Please design the plate that ties the top of a serving robot's base together. Datum: base centre, x left, y rearward.

- It rests on four posts with M8 threads at (±80, −114) and (±135, 110).
- A steel column foot lies on top, located by 5 mm dowels at (±52, −98) and held by M6 screws at (±26, −38). Its tail presses down there with about 250 N.
- The bottom tray and a moulded cover are held by M4 screws from above at (±84, 138) and (±84, −152). Tray load is 10 kg.
- Cables rise at (0, −76) through a space 26 × 44 mm.
- Two circuit boards below must come out upward: 160 × 120 mm at (0, 70), with plugs along its rear edge, and 100 × 80 mm at (−95, −42).

The cover's inside is 448 × 482 mm, with R137 corners and sides bowed at R697. Keep the mass low. 1,000 a year.

Everything here lies in one plane, so a flat laser-cut plate does it, with the precise holes drilled. I take 5 mm aluminium 5052-H32: light, and thick enough for seven turns of M4 thread, so the tray screws need no nuts. It is anodised black.

The outline follows the cover 3 mm inside it, 442 × 476 mm.

One stepped opening serves both boards. It clears the bare boards' sides by at least 3 mm and runs on to y = 166 behind the larger one, so that fingers reach its plugs. The larger board's rear corners just meet the edge, so it is tilted out. The opening stops 16 mm beside the foot's nearer tail screw, so both screws keep solid plate around them.

The foot's M6 screws get self-clinching nuts from below, in 8.7 mm holes, because a loose nut is hard to hold there once the base is built. The dowel holes are 4.97 mm, so the dowels stay tight in this plate. The cable slot is 26 × 44 mm with R8 corners.

The model, in FreeCAD:

```python
"""Upper plate."""

import math
import FreeCAD as App
import Part
from FreeCAD import Vector

SIDES = (1, -1)  # the robot faces -y, so +x is its left
CLEAR = {3: 3.4, 4: 4.5, 5: 5.5, 6: 6.6, 8: 9, 10: 10.5}
CLINCH_HOLE = {4: 5.4, 5: 6.4, 6: 8.7}


def pair(x, y):
    return [(x, y), (-x, y)]


def four(x, y, cx=0, cy=0):
    return [(cx + i * x, cy + j * y) for j in (-1, 1) for i in SIDES]


BASE_X, BASE_Y = 227, 244  # half width, half depth
SIDE_R, CORNER_R = 700, 140
UPPER_T = 5
UPPER_INSET = 6
FRONT_POSTS, REAR_POSTS = pair(80, -114), pair(135, 110)
SERVICE_OPENING = [(-149, -85), (-42, -85), (-42, 6), (84, 6), (84, 130), (72, 130), (72, 166), (-72, 166), (-72, 130), (-84, 130), (-84, 6), (-149, 6)]  # over both boards
RISER_Y, RISER_W, RISER_L = -76, 26, 44  # where the harness passes the upper plate
DOWEL_HOLE = 4.97
FOOT_TAIL, DOWELS = pair(26, -38), pair(52, -98)
TRAY_Y = -7
TRAY_SCREWS = four(84, 145, 0, TRAY_Y)


def rods(d, z0, z1, places):
    """Round pins, bosses or holes from z0 to z1."""
    return [Part.makeCylinder(d / 2, z1 - z0, Vector(x, y, z0)) for x, y in places]


def prism(points, z0, z1, r):
    """A polygon from z0 to z1, with corners r."""
    corners = [Vector(x, y, z0) for x, y in points]
    face = Part.Face(Part.makePolygon(corners + corners[:1]))
    solid = face.extrude(Vector(0, 0, z1 - z0))
    upright = [e for e in solid.Edges if e.BoundBox.ZLength > (z1 - z0) / 2]
    return solid.makeFillet(r, upright)


def plan_line(inset=0):
    """The base's outline: four bowed sides and four corner arcs, all tangent."""
    side, front = Vector(BASE_X - SIDE_R, 0, 0), Vector(0, BASE_Y - SIDE_R, 0)
    span = front - side
    out = Vector(-span.y, span.x, 0)
    out.normalize()
    corner = (side + front) * 0.5 + out * math.sqrt((SIDE_R - CORNER_R) ** 2 - span.Length ** 2 / 4)
    a, b = (corner + (corner - centre) * ((CORNER_R - inset) / (SIDE_R - CORNER_R)) for centre in (side, front))
    m = corner + out * (CORNER_R - inset)
    x, y = BASE_X - inset, BASE_Y - inset
    ends = [(a.x, -a.y), (a.x, a.y), (b.x, b.y), (-b.x, b.y), (-a.x, a.y), (-a.x, -a.y), (-b.x, -b.y), (b.x, -b.y)]
    middles = [(x, 0), (m.x, m.y), (0, y), (-m.x, m.y), (-x, 0), (-m.x, -m.y), (0, -y), (m.x, -m.y)]
    arcs = []
    for k in range(8):
        arcs.append(Part.Arc(Vector(*ends[k], 0), Vector(*middles[k], 0), Vector(*ends[(k + 1) % 8], 0)).toShape())
    return Part.Wire(arcs)


plate = Part.Face(plan_line(UPPER_INSET)).extrude(Vector(0, 0, UPPER_T))

w, l = RISER_W / 2, RISER_L / 2
riser = [(-w, RISER_Y - l), (w, RISER_Y - l), (w, RISER_Y + l), (-w, RISER_Y + l)]

cuts = [prism(SERVICE_OPENING, 0, UPPER_T, 4), prism(riser, 0, UPPER_T, 8)]
cuts += rods(CLEAR[8], 0, UPPER_T, FRONT_POSTS + REAR_POSTS)
cuts += rods(CLINCH_HOLE[6], 0, UPPER_T, FOOT_TAIL)
cuts += rods(DOWEL_HOLE, 0, UPPER_T, DOWELS)
cuts += rods(4, 0, UPPER_T, TRAY_SCREWS)

result = plate.cut(cuts)
Part.show(result)
```
